The gripping surface of a robot thumb, which presses with up to 15 N on cups, tools and boxes. Hired robots get greasy and are used roughly, so it will wear and be replaced. 200 a year for new hands.

It is bonded to a flat force-sensing film, 13.1 mm wide and 16.9 long, at the bottom of a pocket in the thumb's shell. All of the load has to go into the film, so the part must never touch the pocket's side. The pocket is 14.1 mm wide and 19.9 long, with a square heel rounded at 4.6 mm and a half-ellipse toward the tip. The film is 0.3 mm thick and begins 2.5 mm from the pocket's heel; at the tip it ends 0.5 mm short of the pocket's end. Over the film's face the shell's surface stands about 3.2 mm high along the middle, falling to 1.7 at the tip end and about 1 at the sides. The part has to meet objects before the shell does.

It must grip, give a little and stand grease, which points to nitrile rubber, pressed in a two-plate mould.

The outline follows the pocket 0.3 mm inside it: 13.5 x 19.3 mm. That gap keeps the sides free when the rubber bulges, so the film reads the whole force of a grip over it. The pad's first 2.2 mm at the heel has no film under it and hangs 0.3 mm over the pocket's floor. A hard press on that edge alone can touch down there and read low, so the part as drawn misses the need that all of the load goes into the film. It must get a stiff back: hard stainless sheet, 0.3 mm thick and cut to the pad's outline, bonded between rubber and film, with the rubber 0.3 mm thinner at the back so that the front stays where it is. Even if only the heel's straight 4.9 mm carried 15 N at its very edge, the sheet would bend by 15 x 2.2³ / (3 x 190 000 x 4.9 x 0.3³ / 12) = 0.025 mm, far less than the 0.3 mm under it. At 15 N the mean pressure on the film is only about 15 / 190 = 0.08 MPa.

The back is flat for bonding. The front repeats the thumb's own curve, raised by 0.65 mm, so the rubber touches first and the pad is 3 to 4 mm thick over most of its middle.

Seven grooves, 0.35 mm deep and about 0.7 wide, divide the front into ribs. They are arcs across the thumb that bow toward the joint, so an object that slips along the thumb meets edges. Even at their floor the rubber stands 0.3 mm proud of the shell. All grooves run square to the back, so the pad leaves the mould without undercuts.

CAD program (build123d, mm):

```python
"""Thumb tip pad."""

import math
from bisect import bisect
from functools import cache
from itertools import accumulate
from build123d import *

TIP_L = {"finger": 26, "little": 24, "thumb": 33}
FULL = 2.7  # only skin's default: the tip's sections take 2.5
TIP_ROWS = {
    "finger": [(0, 7.6, 7.8, 7.8), (8, 7.5, 7.7, 7.6), (14, 7.1, 7.1, 7.1), (19, 6.3, 6, 6.4)],
    "little": [(0, 6.9, 7.3, 7.3), (8, 6.6, 7.1, 7), (13, 6.1, 6.4, 6.6), (18, 5.3, 5.4, 6)],
    "thumb": [(0, 9.1, 9.2, 9.2), (10, 9, 9, 8.9), (18, 8.4, 8.1, 8), (24.5, 7.4, 6.7, 7)],
}
TIP_PADS = {  # start z, length, width, floor y, tilt, grooves
    "finger": (10.8, 14, 9.5, -5.2, 10, 7),
    "little": (10.8, 12.3, 8.2, -5, 11, 6),
    "thumb": (10.6, 19.3, 13.5, -5.8, 7, 7),
}
PAD_PROUD = 0.3
RIB_H = 0.35


def section(z, x0, x1, y0, y1, full, mid):
    """A rounded outline at height z, widest at y = mid. full: 2 an ellipse, 5 nearly square; (back, front)."""
    x, half, edges = (x0 + x1) / 2, (x1 - x0) / 2, []
    for deep, power in zip((y1 - mid, y0 - mid), full):
        turns = [k * math.pi / 400 for k in range(401)]
        rise = [math.sin(t) ** (2 / power) if 0 < k < 400 else 0 for k, t in enumerate(turns)]
        fine = [Vector(x + half * math.copysign(abs(math.cos(t)) ** (2 / power), math.cos(t)), mid + deep * r, z) for t, r in zip(turns, rise)]
        run = [0, *accumulate((b - a).length for a, b in zip(fine, fine[1:]))]
        spots = [(bisect(run, s := run[-1] * k / 12) - 1, s) for k in range(1, 12)]
        points = [fine[0], *(fine[i] + (fine[i + 1] - fine[i]) * ((s - run[i]) / (run[i + 1] - run[i])) for i, s in spots), fine[-1]]
        ways = [Vector(0, way * math.copysign(run[-1] / 12, deep), 0) for way in (1, -1)]
        edges.append(Edge.make_spline(points, ways, parameters=list(range(13)), scale=False))
    return Wire(edges)


def even(rows, count):
    """Rows at even steps, on curves that pass through the given ones and never overshoot them."""
    steps = [math.hypot(b[0] - a[0], max(abs(v - u) for u, v in zip(a[1:], b[1:]))) for a, b in zip(rows, rows[1:])]
    rates = [[(v - u) / h for u, v in zip(a, b)] for a, b, h in zip(rows, rows[1:], steps)]
    slopes = [rates[0], *([2 * p * q / (p + q) if p * q > 0 else 0 for p, q in zip(a, b)] for a, b in zip(rates, rates[1:])), rates[-1]]
    out = []
    for i in range(count):
        s, k = i * sum(steps) / (count - 1), 0
        while k < len(steps) - 1 and s > steps[k]:
            s, k = s - steps[k], k + 1
        t, h = s / steps[k], steps[k]
        out.append([(1 + 2 * t) * (1 - t) ** 2 * a + t * (1 - t) ** 2 * h * p + t * t * (3 - 2 * t) * b + t * t * (t - 1) * h * q
                    for a, b, p, q in zip(rows[k], rows[k + 1], slopes[k], slopes[k + 1])])
    return out


def skin(rows, full=(FULL, FULL), mid=0, count=7):
    return Solid.make_loft([section(*row, full, mid) for row in even(rows, count)])


def digit_rows(rows, grow=0):
    return [(z, -half - grow, half + grow, -front - grow, back + grow) for z, half, front, back in rows]


@cache
def tip_skin(kind, grow=0):
    rows = digit_rows(TIP_ROWS[kind], grow)
    z, *sides = rows[-1]
    dome = [(z + (TIP_L[kind] + grow - z) * math.sqrt(1 - f * f), *(f * side for side in sides)) for f in (0.9, 0.8, 0.7, 0.6, 0.5, 0.4, 0.3, 0.2, 0.1)]
    return skin(rows + dome, (2.5, 2.5), count=18)


def pad_place(kind):
    """The back of a tip pad: y runs to the tip, z out of the shell."""
    start, _, _, floor, tilt, _ = TIP_PADS[kind]
    return Pos(0, floor, start) * Rot(90 - tilt, 0, 0)


def pad_outline(kind, grow=0):
    _, length, width, *_ = TIP_PADS[kind]
    half, heel, waist = width / 2, 0.32 * width, 0.45 * length
    with BuildSketch() as outline:
        with Locations((0, waist)):
            Ellipse(half + grow, length - waist + grow)
            Rectangle(2 * width, length, align=(Align.CENTER, Align.MAX), mode=Mode.SUBTRACT)
            Rectangle(width + 2 * grow, waist + grow, align=(Align.CENTER, Align.MAX))
        fillet(outline.vertices().group_by(Axis.Y)[0], heel + grow)
    return outline.sketch


@cache
def tip_pad(kind):
    _, length, width, _, _, count = TIP_PADS[kind]
    back, pitch = pad_place(kind).inverse(), length / (count + 1.5)
    with BuildSketch() as grooves:  # arcs that bow toward the joint
        with Locations(*[(0, (k + 1) * pitch + width) for k in range(count)]):
            with Locations(Rot(0, 0, -90)):
                with BuildLine(mode=Mode.PRIVATE) as bow:
                    CenterArc((0, 0), width, -40, 80)
                SlotArc(bow.wire(), 0.3 * pitch)
    with BuildPart() as groove:
        extrude(grooves.sketch, 8)
        add(back * tip_skin(kind, PAD_PROUD), mode=Mode.SUBTRACT)
    with BuildPart() as pad:
        extrude(pad_outline(kind), 7)
        add(back * tip_skin(kind, PAD_PROUD + RIB_H), mode=Mode.INTERSECT)
        add(groove.part, mode=Mode.SUBTRACT)
    return pad.part


result = tip_pad('thumb')
```
